Needed: a right-handed propeller for an underwater thruster, 60 a year, with no budget for a mould. It slips over the motor's rotor, a drum 35.5 mm across and 23 mm long, and seats on the drum's rear face, which is the datum. That face has two tapped M3 holes at 9.5 mm radius, four 4 mm flushing holes at 8.5 mm radius, turned 45 degrees from the screws, and a 9 mm clip on the shaft's end, all of which must stay open or clear. The duct round it has a 78.4 mm bore, and a fixed tail cone 40 mm across begins 3.5 mm behind the datum; it is hollow, with a mouth 35 mm across. At 3,500 rpm and 0.47 N m it should push with 50 N in seawater, and it must also run in reverse.

Twisted blades on a thin hub, sixty a year and no mould: that points to sintered PA12, which also takes a knock from sand or weed.

The hub is a cup 40 mm outside, level with the tail cone. Its bore has 0.3 mm of play a side round the rotor, which leaves a wall just under 2 mm. The 2.5 mm floor takes the two screws, repeats the four flushing holes and has a 10 mm hole round the clip. It ends 1 mm short of the cone, whose hollow takes the screws' button heads, 1.65 mm high.

Three blades reach 38 mm radius, 1.2 mm inside the duct. A pitch of 70 mm moves 58.3 x 0.07 = 4.1 m/s at full speed, a little more than the 3.7 m/s that the jet needs for 50 N. Their section has round ends and no camber, so it works both ways.

Each blade carries 17 N about 10 mm out from the hub. The root is 25 x 2.35 mm, so it sees about 8 MPa.

CAD program (CadQuery, mm):

```python
"""Right propeller. z points toward the tail cone, and the datum, the drum's rear face, lies at z = 3."""

import math
import cadquery as cq

M3_CLEAR = 3.4
PRINT_PLAY = 0.3  # a side, between a printed face and a true one; two printed faces get half as much again
HUB_R = 20
RING_D = 35.5
RING_FRONT = -20
ROTOR_BACK = 3
ROTOR_SCREW_R = 9.5
FLUSH_D, FLUSH_R = 4, 8.5  # four holes let the air out of the rotor, and water through it
E_CLIP_D = 9
PROP_R, PROP_PITCH, PROP_MID, PROP_END = 38, 70, -6, 5.5
BLADE_ROWS = [(16, 21, 2.6), (24, 29, 2.1), (31, 33, 1.7), (39, 31, 1.4)]  # radius, chord, thickness


def polar(r, angle):
    return r * math.cos(math.radians(angle)), r * math.sin(math.radians(angle))


ROTOR_SCREWS = [(s * ROTOR_SCREW_R, 0) for s in (-1, 1)]
FLUSH_HOLES = [polar(FLUSH_R, 45 + 90 * k) for k in range(4)]
hand = 1

rows = [
    cq.Workplane("YZ", origin=(r, 0, PROP_MID))
    .slot2D(chord, thickness, hand * math.degrees(math.atan(PROP_PITCH / (2 * math.pi * r))))
    .val()
    for r, chord, thickness in BLADE_ROWS
]
blade = cq.Workplane(obj=cq.Solid.makeLoft(rows)).intersect(cq.Workplane("XY").circle(PROP_R).extrude(30, both=True))

prop = cq.Workplane("XY", origin=(0, 0, RING_FRONT)).circle(HUB_R).extrude(PROP_END - RING_FRONT)
for k in range(3):
    prop = prop.union(blade.rotate((0, 0, 0), (0, 0, 1), 30 + 120 * k))

bore = RING_D / 2 + PRINT_PLAY
prop = prop.cut(
    cq.Workplane("XZ")
    .polyline([(0, RING_FRONT), (bore + 0.5, RING_FRONT), (bore, RING_FRONT + 0.5), (bore, ROTOR_BACK), (0, ROTOR_BACK)])
    .close()
    .revolve(360, (0, 0, 0), (0, 1, 0))
)
prop = (
    prop.faces(">Z")
    .workplane(origin=(0, 0, PROP_END))
    .pushPoints(ROTOR_SCREWS)
    .hole(M3_CLEAR)
    .pushPoints(FLUSH_HOLES)
    .hole(FLUSH_D)
    .pushPoints([(0, 0)])
    .hole(E_CLIP_D + 1)
)

result = prop
```
